This part is a servo motor's mounting flange and also holds its front bearing. Take z = 0 at the mounting face, positive toward the driven machine.

The machine wants a 60 mm square flange, a 50 h6 pilot 3 mm high, and four 4.5 mm holes on a 70 mm circle at 45°. Behind, the housing's end face lies at z = -7.5, with a 53 mm bore and M3 threads at (16.7, 26.6) and quarter turns. Those screw heads must not touch the machine. The housing's outline is a 60 mm square, cut in by 10 mm at each corner with a 4.75 mm inner radius, to clear the heads of the mounting bolts.

The bearing is 35 mm outside and 11 wide, with its front face at z = -4. It carries 385 N across and up to 140 N along, and locates the shaft both ways. Against its front face a 1 mm circlip turns with the shaft, 21.5 mm across its lugs and fitted from the front. In front of that goes a 25 x 5 mm lip seal. The potted winding begins at z = -18 by the housing's bore and slopes to -20.7 at 15.5 mm from the axis.

Expect 95 °C and splashes, IP54. Quantity: 20,000 a year.

Flange, boss and pockets in one piece at 20,000 a year suit die-casting in A380. Only the working faces are turned.

At 75 K of warming the aluminium seat outgrows a 35 mm steel ring by about 0.025 mm, which would loosen a light press fit. So the seat is bored to 35.02 mm for retaining compound. A shoulder in front and a circlip in a 37 mm groove behind take the axial load. The 41 mm boss leaves 2 mm of wall round that groove and ends at z = -19, just short of the winding.

A 6 mm spigot centres the housing. Its groove squeezes a 1 mm O-ring to about 0.75 mm. Edge notches 3.4 mm deep sink the 3 mm screw heads below the mounting face.

The pilot would be a thick lump round the seal, so it is pocketed 5 mm deep between 33 and 43 mm diameter, with four ribs left across.

The part in CadQuery (millimetres):

```python
"""Front shield."""

import math
import cadquery as cq

BODY = 60
FLANGE_T = 6.5
FLANGE_R = 3
NECK, NECK_R = 1, 0.5  # step behind the flange, in the housing's outline, and its blend
PILOT_D, PILOT_H = 50, 3
MOUNT_CIRCLE, MOUNT_HOLE = 70, 4.5
HOUSING_L = 91
RELIEF, RELIEF_R, EDGE_R = 10, 4.75, 2.5  # corners, relieved for the mounting bolts
FRONT_BORE = 53
TIE_AT = (16.7, 26.6)  # first of the four screws into the housing, set like a pinwheel
TIE_HOLE = 3.4
NOTCH_W, NOTCH_DEPTH = 7, 3.4  # sinks the front screws below the flange face
LEAD_IN = 0.5
RIM = 1.5
STOCK = 0.4
CAST_R = 0.8
DRAFT_OUT, DRAFT_IN = 2, 3
SPIGOT_L, SPIGOT_WALL, SPIGOT_PLAY = 6, 2.5, 0.03
SPIGOT_LEAD = (0.3, 1)  # across and along
GROOVE_W = 1.5
GROOVE_DEPTH = 0.75
GROOVE_AT = 2
RECESS_D, SEAL_BOSS_D, RECESS_FLOOR = 43, 33, 2  # pockets in the pilot
RECESS_RIB_T, RECESS_RIB_H = 2.5, 4
WEB = 4
SEAL_OD = 25
SEAL_DEPTH = 5.5
SEAL_LIP_D = 23
FRONT_BOSS_D, FRONT_BOSS_END = 41, 19
CLIP_GROOVE_D = 37
CLIP_GROOVE_W = 1.6
FRONT_BEARING = (15, 35, 11)  # 6202
FRONT_BEARING_IN = 4  # behind the flange face
SEAT_BOND = 0.02  # play for the retaining compound round the front bearing
COVER_H = 25
CROWN_H = 3.5
REAR_Z = CROWN_H + COVER_H
HOUSING_Z = REAR_Z + RIM
FLANGE_Z = HOUSING_Z + HOUSING_L + NECK + FLANGE_T
FRONT_BEARING_Z = FLANGE_Z - FRONT_BEARING_IN - FRONT_BEARING[2]


def lean(depth, angle):
    return depth * math.tan(math.radians(angle))


def turn(x, y, angle):
    c, s = math.cos(math.radians(angle)), math.sin(math.radians(angle))
    return (x * c - y * s, x * s + y * c)


def pattern(corners, count):
    """The corners of one pitch, repeated round the axis."""
    return [(*turn(x, y, 360 / count * k), *rest) for k in range(count) for x, y, *rest in corners]


def outline(corners):
    """A sketch through corners (x, y), or (x, y, radius) where they are rounded."""
    sketch = cq.Sketch().polygon([c[:2] for c in [*corners, corners[0]]])
    for radius in sorted({c[2] for c in corners if len(c) > 2}):
        spots = [c[:2] for c in corners if c[2:] == (radius,)]
        sketch = (
            sketch.vertices()
            .filter(lambda v: any(math.dist((v.X, v.Y), p) < 1e-5 for p in spots))
            .fillet(radius)
            .reset()
        )
    return sketch


def rounded_square(size):
    return cq.Sketch().rect(size, size).vertices().fillet(FLANGE_R).reset()


TIES = pattern([TIE_AT], 4)
MOUNTS = pattern([turn(MOUNT_CIRCLE / 2, 0, 45)], 4)


def body_outline():
    side, step = BODY / 2, BODY / 2 - RELIEF
    return outline(pattern([(side, -step, EDGE_R), (side, step, EDGE_R), (step, step, RELIEF_R)], 4))


def spigot(bore, seat, way):
    """A spigot's outline from its tip back to its seat face, with the lead-in; way is the side that it stands on."""
    r, (across, along) = (bore - SPIGOT_PLAY) / 2, SPIGOT_LEAD
    return [(r - across, seat + way * SPIGOT_L), (r, seat + way * (SPIGOT_L - along)), (r, seat)]


def ring_groove(bore, seat, way):
    root, near, far = bore / 2 - GROOVE_DEPTH, seat + way * GROOVE_AT, seat + way * (GROOVE_AT + GROOVE_W)
    return [(root, near), (root, far), (bore, far), (bore, near)]


FRONT_SEAT = -FLANGE_T - NECK
CLIP_TOP = FRONT_BEARING_Z - FLANGE_Z
PILOT_CUT = [(PILOT_D / 2 - LEAD_IN, PILOT_H), (PILOT_D / 2, PILOT_H - LEAD_IN), (PILOT_D / 2, 0)]
SEAL_CUT = [(SEAL_OD / 2 + SPIGOT_LEAD[0], PILOT_H), (SEAL_OD / 2, PILOT_H - SPIGOT_LEAD[1]), (SEAL_OD / 2, PILOT_H - SEAL_DEPTH), (SEAL_LIP_D / 2, PILOT_H - SEAL_DEPTH)]
FRONT_SEAT_D = FRONT_BEARING[1] + SEAT_BOND
FRONT_BEARING_CUT = [(FRONT_SEAT_D / 2 + LEAD_IN, -FRONT_BOSS_END), (FRONT_SEAT_D / 2, -FRONT_BOSS_END + LEAD_IN),
                     (FRONT_SEAT_D / 2, -FRONT_BEARING_IN), (SEAL_LIP_D / 2, -FRONT_BEARING_IN), (SEAL_LIP_D / 2, PILOT_H - SEAL_DEPTH)]
FRONT_PARTING = NECK - FLANGE_T


def flange_back():
    """Behind the die's parting: the flange's rounded edge, and the neck blended into it."""
    neck_edges = cq.selectors.BoxSelector(
        (-0.75 * BODY, -0.75 * BODY, -FLANGE_T - 0.1), (0.75 * BODY, 0.75 * BODY, -FLANGE_T + 0.1)
    )
    step = cq.Workplane("XY", origin=(0, 0, -FLANGE_T)).placeSketch(body_outline()).extrude(-NECK)
    blend = (
        cq.Workplane("XY", origin=(0, 0, -FLANGE_T))
        .box(2 * BODY, 2 * BODY, NECK, centered=(True, True, False))
        .union(step)
        .edges(neck_edges)
        .fillet(NECK_R)
        .intersect(cq.Workplane("XY").placeSketch(rounded_square(BODY - 3 * CAST_R)).extrude(-BODY))
    )
    parting = cq.Workplane("XY", origin=(0, 0, FRONT_PARTING))
    neck = parting.placeSketch(body_outline()).extrude(FRONT_SEAT - STOCK - FRONT_PARTING)
    return (
        parting.placeSketch(rounded_square(BODY))
        .extrude(-NECK)
        .faces("<Z")
        .edges()
        .fillet(CAST_R)
        .union(neck)
        .union(blend)
    )


def front_shield_casting():
    """As it leaves the die; z = 0 is the finished flange face."""
    top, floor, roof, tip, end = PILOT_H + STOCK, -RECESS_FLOOR, -RECESS_FLOOR - WEB, FRONT_SEAT - SPIGOT_L, -FRONT_BOSS_END
    seal, lip, bore = SEAL_OD / 2 - STOCK, SEAL_LIP_D / 2 - STOCK, FRONT_BEARING[1] / 2 - STOCK / 2
    seal_floor, bearing_floor = PILOT_H - SEAL_DEPTH + STOCK, -FRONT_BEARING_IN - STOCK
    pilot, outer, inner = PILOT_D / 2 + STOCK, FRONT_BORE / 2 + STOCK, FRONT_BORE / 2 - SPIGOT_WALL
    hub = cq.Workplane("XZ").placeSketch(outline([
        (seal, top), (seal - lean(top - seal_floor, DRAFT_IN), seal_floor, CAST_R / 2), (lip, seal_floor), (lip, bearing_floor),
        (bore - lean(bearing_floor - end, DRAFT_IN), bearing_floor, CAST_R), (bore, end), (FRONT_BOSS_D / 2, end, CAST_R),
        (FRONT_BOSS_D / 2 + lean(roof - end, DRAFT_OUT), roof, CAST_R), (inner - lean(roof - tip, DRAFT_IN), roof, CAST_R), (inner, tip, CAST_R),
        (outer, tip), (outer + lean(SPIGOT_L, DRAFT_OUT), FRONT_SEAT), (pilot + lean(top, DRAFT_IN), 0), (pilot, top),
        (RECESS_D / 2 + lean(top - floor, DRAFT_IN), top), (RECESS_D / 2, floor, CAST_R), (SEAL_BOSS_D / 2, floor, CAST_R),
        (SEAL_BOSS_D / 2 - lean(top - floor, DRAFT_IN), top)])).revolve(360, (0, 0, 0), (0, 1, 0))
    ribs = (
        cq.Workplane("XY", origin=(0, 0, floor))
        .polarArray((RECESS_D + SEAL_BOSS_D) / 4, 45, 360, 4)
        .rect((RECESS_D - SEAL_BOSS_D) / 2 + 2, RECESS_RIB_T)
        .extrude(RECESS_RIB_H, taper=2 * DRAFT_IN)
    )
    notch_at = pattern([(TIE_AT[0], TIE_AT[1] + NOTCH_W / 2)], 4)
    notch_w = NOTCH_W + 2 * lean(NOTCH_DEPTH / 2, 2 * DRAFT_IN)
    notches = (
        cq.Workplane("XY", origin=(0, 0, STOCK))
        .pushPoints(notch_at[::2])
        .slot2D(NOTCH_W + notch_w, notch_w, 90)
        .pushPoints(notch_at[1::2])
        .slot2D(NOTCH_W + notch_w, notch_w, 0)
        .extrude(-STOCK - NOTCH_DEPTH, taper=2 * DRAFT_IN)
    )
    return (
        cq.Workplane("XY", origin=(0, 0, FRONT_PARTING))
        .placeSketch(rounded_square(BODY))
        .extrude(STOCK - FRONT_PARTING, taper=DRAFT_OUT)
        .union(flange_back())
        .cut(cq.Workplane("XY").circle(PILOT_D / 2).extrude(BODY, both=True))
        .union(hub)
        .union(ribs)
        .cut(notches)
    )


clip = [(0, CLIP_TOP), (CLIP_GROOVE_D / 2, CLIP_TOP), (CLIP_GROOVE_D / 2, CLIP_TOP - CLIP_GROOVE_W), (0, CLIP_TOP - CLIP_GROOVE_W)]
spigot_cut = spigot(FRONT_BORE, FRONT_SEAT, -1)
shield = front_shield_casting()
for room in ([(0, -FRONT_BOSS_END), *FRONT_BEARING_CUT, *SEAL_CUT[-2::-1], *PILOT_CUT, (BODY, 0), (BODY, BODY), (0, BODY)],
             [*spigot_cut, (BODY, FRONT_SEAT), (BODY, spigot_cut[0][1])], ring_groove(FRONT_BORE, FRONT_SEAT, -1), clip):
    shield = shield.cut(cq.Workplane("XZ").polyline(room).close().revolve(360, (0, 0, 0), (0, 1, 0)))

result = (
    shield.copyWorkplane(cq.Workplane("XY", origin=(0, 0, PILOT_H)))
    .pushPoints(MOUNTS)
    .hole(MOUNT_HOLE)
    .pushPoints(TIES)
    .hole(TIE_HOLE)
)
```
